A floating table top rests on four rubber isolators, each inside a square leg. This part passes the load from rubber to top, and keeps the top captive. The datum is the isolator's axis, at the part's underside.

1. Rubber below: flat, 128 mm in diameter, with a central peg 60 mm in diameter and 7 mm high that must be held sideways. The peg must not touch the top.
2. Top above: a 5 mm skin with four M6 threads on a 125 mm square. The square's centre is 2.5 mm off the axis in both directions toward the table's middle.
3. Leg: 200 mm square, its rim 25 mm below the datum. The part must land on the rim, and must stop sway after 10 mm at the two faces that look toward the other legs.
4. An M8 screw points into the middle of each of these faces, 45 mm below the datum.
5. Loads: 5,000 N upward, 500 N sideways, 1,000 N on each M8 screw.
6. Quantity: 1,200 a year.

Landing, sway stops and screw threads can all come from one sheet, so I laser-cut S235 and fold two ears down.

The plate is 200 mm square, like the leg, and lands on the rim all round. It is 8 mm thick, so the 7 mm peg sits in its 60 mm hole without reaching the skin. Four 6.6 mm holes pass the M6 screws.

The ears' inner faces stand 110 mm from the axis, 10 mm off the leg. The 10 mm inner bend radius starts at the leg's outer face, so the bend stays off the rim. Each ear is 60 mm wide and hangs 62 mm below the plate. A 500 N push at its tip gives 500 × 62 / 640 = 48 MPa.

The M8 threads go through the 8 mm ears, one diameter deep, with 13 mm of ear below them. They are tapped in a jig after folding, so that bend errors do not move them.

The model, in CadQuery:

```python
"""Load plate."""

import cadquery as cq

GRID = 25
PEG_D = 60
PLATE_T = 8
SWAY = 10
EAR_W, EAR_H, EAR_R = 60, 70, 10
FIXING_HOLE = 6.6
FIXING_SPAN = 5 * GRID
FIXING_SHIFT = 2.5
KEEP_D = 8
KEEP_DOWN = 45
LEG_W, LEG_R = 200, 10

inner = LEG_W / 2 + SWAY
outer = inner + PLATE_T

plate = (
    cq.Workplane("XY")
    .rect(LEG_W, LEG_W)
    .extrude(PLATE_T)
    .edges("|Z")
    .fillet(LEG_R)
    .faces(">Z")
    .workplane(origin=(0, 0, PLATE_T))
    .hole(PEG_D)
    .center(FIXING_SHIFT, FIXING_SHIFT)
    .rarray(FIXING_SPAN, FIXING_SPAN, 2, 2)
    .hole(FIXING_HOLE)
)

ear = (
    cq.Workplane("XZ")
    .moveTo(PEG_D, 0)
    .lineTo(inner - EAR_R, 0)
    .tangentArcPoint((inner, -EAR_R), relative=False)
    .lineTo(inner, PLATE_T - EAR_H)
    .lineTo(outer, PLATE_T - EAR_H)
    .lineTo(outer, -EAR_R)
    .tangentArcPoint((inner - EAR_R, PLATE_T), relative=False)
    .lineTo(PEG_D, PLATE_T)
    .close()
    .extrude(EAR_W / 2, both=True)
    .faces(">X")
    .workplane(origin=(outer, 0, -KEEP_DOWN))
    .hole(KEEP_D, PLATE_T)
)

result = plate.union(ear).union(ear.rotate((0, 0, 0), (0, 0, 1), 90))
```
